Motor pinion for the swivel axis of a robot; 200 a year. Distances are down from the motor's flange.

The shaft is 19 mm across with a 6 mm key. It has a shoulder at 6 mm and ends at 45 mm, with an M6 thread in its end for a screw and a 28 mm washer. The pinion drives a gear of 67 teeth, module 2, 20° pressure angle, whose teeth lie from 26 to 44 mm. The centres are 88 mm apart.

It turns at up to 2900 rpm in grease, both ways, with 4 N m rated and 11 N m at peak. It is mounted on the motor first and lowered with it through a 56 mm hole. Play at the teeth shows up at the arm's tip, so keep it small.

The centre distance settles the tooth count: 2 × 88 / 2 − 67 = 21, enough to avoid undercut. The tip circle is 46 mm, so it passes the 56 mm hole.

Bending is mild. At peak, 11 / 0.021 = 520 N over 18 mm of face gives about 44 MPa. Wear and accuracy decide instead, so I use 16MnCr5: turned, hobbed, case hardened and ground. Each tooth is thinned by only 0.08 mm.

The teeth are 22 mm wide and overlap the gear at both ends, so a small error in height loses no contact. A 34 mm hub, below the tooth roots, carries on up to the shaft's shoulder. The whole is 39.5 mm long and stands 0.5 mm past the shaft's end, so the washer clamps the pinion against the shoulder, not the shaft. The keyway leaves 4.7 mm of hub over it.

The part in CadQuery (millimetres):

```python
"""Pinion. z = 0 is its toothed end, 45.5 mm below the motor's flange; +z points up to the motor."""

from math import acos, cos, degrees, pi, radians, sin, tan
import cadquery as cq

LEAD_IN = 0.5
KEY_PLAY = 0.3  # over a key's back

MOTOR_PILOT_LENGTH = 5
MOTOR_SHAFT = 19
MOTOR_SHAFT_LENGTH = 45
MOTOR_KEY = 6
MODULE = 2
PINION_TEETH = 21
BACKLASH = 0.08
PINION_WIDTH = 22
PINION_HUB_D = 34
PINION_LENGTH = MOTOR_SHAFT_LENGTH - MOTOR_PILOT_LENGTH - 0.5
KEY_TOP = MOTOR_SHAFT / 2 + 2.5


def point(r, angle):
    return r * cos(radians(angle)), r * sin(radians(angle))


def gear_outline(teeth):
    """Involute teeth of 20 degrees, the first on +x."""
    pitch, angle = MODULE * teeth / 2, radians(20)
    base, tip, root = pitch * cos(angle), pitch + MODULE, pitch - 1.25 * MODULE
    involute = lambda a: tan(a) - a
    half = lambda r: degrees((pi * MODULE - BACKLASH * 2) / 4 / pitch + involute(angle) - involute(acos(min(base / r, 1))))
    radii = [base + (tip - base) * t for t in (0, 0.2, 0.4, 0.7, 1)]
    outline = cq.Workplane("XY").moveTo(*point(root, -half(base)))
    for k in range(teeth):
        middle = 360 * k / teeth
        rising, falling = ([point(r, middle + side * half(r)) for r in radii] for side in (-1, 1))
        if k > 0:
            outline = outline.lineTo(*point(root, middle - half(base)))
        outline = (
            outline
            .lineTo(*rising[0])
            .threePointArc(rising[1], rising[2])
            .threePointArc(rising[3], rising[4])
            .lineTo(*falling[4])
            .threePointArc(falling[3], falling[2])
            .threePointArc(falling[1], falling[0])
            .lineTo(*point(root, middle + half(base)))
        )
    return outline.close()


# Room for a DIN 6885 key in a hub on the motor's shaft, along z
keyway = cq.Workplane("XY").box(KEY_TOP + KEY_PLAY, MOTOR_KEY, PINION_LENGTH, centered=(False, True, False))

result = (
    gear_outline(PINION_TEETH)
    .extrude(PINION_WIDTH)
    .faces(">Z").workplane(origin=(0, 0, 0))
    .circle(PINION_HUB_D / 2)
    .extrude(PINION_LENGTH - PINION_WIDTH)
    .faces(">Z").workplane(origin=(0, 0, 0))
    .hole(MOTOR_SHAFT)
    .faces(">Z").edges()
    .chamfer(LEAD_IN)
    .cut(keyway)
)
```
